At the rear of each geared arm joint, a hollow motor shaft turns round a 12 mm cable tube. We need the piece that sits on the shaft's end, carries the motor's magnetic ring, and holds the bearing that steadies the tube.

Measure from the end face of the brake's hub, rearward. The shaft is 15.97 across and ends at 4.5. The brake stands round it, with a bore of 25, up to 5.5. The tube's bearing is 18 outside and 4 wide, and starts at 5.0. The motor ring has a bore of 30, is 36 outside, and lies from 7.1 to 12.1; a gauge sets its height while the adhesive cures. A second ring, 29 across and fixed to the tube, begins at 9.9 and must not be touched.

The shaft runs at up to 6,000 rpm. Loads are negligible, but run-out spoils the angle signal. We build 1,000 a year.

Run-out decides this part. It is round throughout, so I turn it from 6061, which is light and doesn't disturb the magnetic rings.

A neck of 23 passes into the brake's 25 bore with 1 mm to spare all round. Its 16 mm bore leaves 0.03 on the shaft for retaining compound, and its end stops against the brake's hub. Behind the brake it widens to a disc that starts at 6.5, so 1 mm clear, and ends at 9.0, which leaves 0.9 to the tube's ring.

The disc is 29.97 outside, a close bonded fit for the motor ring, and holds a seat of 18.02, 4 deep, for the bearing. The step from 18 to 16 is the bearing's stop. The neck is turned first. Then bore, bearing seat and ring seat are cut in one chucking, so they share one axis. Small chamfers of 0.3 lead ring and bearing in.

CAD program (OpenSCAD, mm):

```openscad
// Encoder hub. Bonded on the rotor shaft's end; it carries the motor's ring outside and the cable tube's bearing inside.
//
// z runs rearward; the end face of the brake's hub lies at z = 8.5.

$fn = 96;

SHAFT_END_D = 16;
TUBE_PLAY = 0.02;
TUBE_BEARING_D = 18;
TUBE_BEARING_W = 4;
ENCODER_HUB_Z = 8.5;
TUBE_BEARING_Z = 13.5;
OUTPUT_RING_D = 29;
SNUG_BOND = 0.03;

bore = SHAFT_END_D / 2;
seat = (TUBE_BEARING_D + TUBE_PLAY) / 2;
spigot = (OUTPUT_RING_D + 1 - SNUG_BOND) / 2;
top = TUBE_BEARING_Z + TUBE_BEARING_W;
c = 0.3;

rotate_extrude()
    polygon([
        [bore, ENCODER_HUB_Z],
        [11.5, ENCODER_HUB_Z],
        [11.5, 15],
        [spigot, 15],
        [spigot, top - c],
        [spigot - c, top],
        [seat + c, top],
        [seat, top - c],
        [seat, TUBE_BEARING_Z],
        [bore, TUBE_BEARING_Z]
    ]);
```
